This piece carries the motors, boards and battery of a small caged drone. Datum: vertical axis, nose toward -y; mm.

- Motors on top at (±75, ±75): four M3 screws from below on a 16 circle, at 45° to the line from the centre; shaft end 5.4 across.
- Supports below each motor: two 3.1 pegs, 20 apart, across that line; they stand in a round recess for the plate's end, 27.6 across and 1 deep, open 19 wide toward the centre.
- Boards above: M3 screws, 30.5 square, heads below.
- Capacitor, 10 x 16, lying on top along y from (22, 40).
- Battery below, 36 x 78, close under the screw heads. Straps 20 wide pass at x = ±19.5, y = 0 and x = ±7, y = -28.5.
- M3-clearance fixings: (±14, -42.5), (±14, 44.5), (±12.5, 58); wire tie (-9.9, 35.4), (-16.3, 29).
- Two sleeved leads, 5.4 thick, 7.2 apart, rise at y = 58.
- Arm bending in a 1 m fall: 14.5 N m, estimated.
- Under 120 g; low cost comes before further saving.
- 2,000 a year.

Everything bolts to one level, so a flat sheet does the job. I cut it by laser from aluminium 7075-T6, then drill, countersink and anodise it. Carbon laminate would be lighter, but cost comes first here.

The fall sets the thickness. An arm 13 mm wide and 4 mm thick has a section modulus of 34.7 mm³, so 14.5 N m gives 418 MPa against a yield of about 500. At 3 mm it would be 744 MPa and would bend for good.

Each arm ends in a 27 mm round pad, which leaves 1.9 mm of metal outside the peg holes. The outline's corners have 3 mm fillets. The board screws are countersunk from below, so their heads lie flush over the battery.

A 38 mm wide spine runs from y = -47 to 67 and carries the stops and the power socket. A 17 x 9 mm slot lets the leads through, and an ear on the spine's side supports the capacitor. Strap slots are 23.5 x 3 mm. A 20 x 22 mm window opens the middle.

The part in build123d (millimetres):

```python
"""Centre plate."""

import math
from build123d import *

X = Vector(1, 0, 0)
FLIP = Rot(180, 0, 0)


def turned(point, angle):
    return Vector(point).rotate(Axis.Z, angle)


MOTOR_PITCH = 150
MOTOR_R = MOTOR_PITCH / math.sqrt(2)
ARM_ANGLES = (-45, -135, 135, 45)  # the nose points to -y
PLATE_THICK, ARM_WIDTH, PAD_D, PLATE_FILLET = 4, 13, 27, 3
HUB_SIZE, HUB_WINDOW, SPINE_WIDTH, NOSE_END, TAIL_END = (54, 44), (20, 22), 38, 47, 67
LEAD_WINDOW = (17, 9)  # over the battery socket
CAPACITOR_EAR = (14, 14)  # half of it stands out of the tail's side, for the capacitor to lie on
STRAP_SLOT = (22, 3)
PEG_PITCH = 20
M3_HOLE = 3.2
SHAFT_HOLE = 7
SUNK_HEAD_D = 6.72  # ISO 10642 M3, flush over the battery
LOOM_ARM = ARM_ANGLES[2]  # the strip's wires and the aerial's lead run out under the rear right arm
TIE_AT = (32, -13.5)
TIE_HOLE_PITCH = 9
MOTOR_HOLES = 16
STACK_PITCH = 30.5
CAPACITOR_LENGTH = 16
CAPACITOR_AT = (22, 40)
XT60_HOLES = 25
XT60_Y = 58
BATTERY_SIZE = (36, 78, 42)
BATTERY_PLAY = 2
STOP_SIZE = (36, 32, 7)
STOP_SCREW_PITCH = 28
SPARE_Y = -28.5
SPARE_SLOT_X = 7
STRAP_SLOT_X = (BATTERY_SIZE[0] + STRAP_SLOT[1]) / 2
STOPS = [Pos(0, -BATTERY_SIZE[1] / 2, 0), Pos(0, BATTERY_SIZE[1] / 2 + BATTERY_PLAY, 0) * Rot(0, 0, 180)]
MOTOR_SCREWS = [Pos(turned(X * MOTOR_HOLES / 2, 45 + 90 * k)) for k in range(4)]
STACK_SCREWS = [Pos(x * STACK_PITCH / 2, y * STACK_PITCH / 2, 0) for x in (-1, 1) for y in (-1, 1)]
STOP_SCREWS = [stop * Pos(x * STOP_SCREW_PITCH / 2, -STOP_SIZE[2] / 2, 0) for stop in STOPS for x in (-1, 1)]
SOCKET_SCREWS = [Pos(x * XT60_HOLES / 2, XT60_Y, 0) for x in (-1, 1)]
PEGS = [Pos(0, y * PEG_PITCH / 2, 0) for y in (-1, 1)]
WIRE_TIE = Rot(0, 0, LOOM_ARM) * Pos(*TIE_AT, 0) * Rot(0, 0, -90)
STRAP_SLOTS = [(side * x, y) for x, y in ((STRAP_SLOT_X, 0), (SPARE_SLOT_X, SPARE_Y)) for side in (-1, 1)]

arms = [Rot(0, 0, angle) for angle in ARM_ANGLES]
with BuildPart() as plate:
    with BuildSketch() as plan:
        Rectangle(*HUB_SIZE)
        with Locations((0, -NOSE_END)):
            Rectangle(SPINE_WIDTH, NOSE_END + TAIL_END, align=(Align.CENTER, Align.MIN))
        with Locations((SPINE_WIDTH / 2, CAPACITOR_AT[1] + CAPACITOR_LENGTH)):
            Rectangle(*CAPACITOR_EAR, align=(Align.CENTER, Align.MAX))
        with Locations(*arms):
            Rectangle(MOTOR_R, ARM_WIDTH, align=(Align.MIN, Align.CENTER))
            with Locations((MOTOR_R, 0)):
                Circle(PAD_D / 2)
        fillet([v for v in plan.vertices() if math.hypot(v.X, v.Y) < MOTOR_R - PAD_D / 4], PLATE_FILLET)
        with Locations(*STRAP_SLOTS):
            SlotOverall(STRAP_SLOT[0] + STRAP_SLOT[1] / 2, STRAP_SLOT[1], rotation=90, mode=Mode.SUBTRACT)
        RectangleRounded(*HUB_WINDOW, 2 * PLATE_FILLET, mode=Mode.SUBTRACT)
        with Locations((0, XT60_Y)):
            SlotOverall(*LEAD_WINDOW, mode=Mode.SUBTRACT)
    extrude(amount=PLATE_THICK)
    with Locations(*arms), Locations((MOTOR_R, 0)):
        Hole(SHAFT_HOLE / 2)
        with Locations(*MOTOR_SCREWS, *PEGS):
            Hole(M3_HOLE / 2)
    with Locations(*STOP_SCREWS, *SOCKET_SCREWS, *[WIRE_TIE * Pos(x * TIE_HOLE_PITCH / 2, 0, 0) for x in (-1, 1)]):
        Hole(M3_HOLE / 2)
    with Locations(*[place * FLIP for place in STACK_SCREWS]):
        CounterSinkHole(M3_HOLE / 2, SUNK_HEAD_D / 2, counter_sink_angle=90)

result = plate.part
```
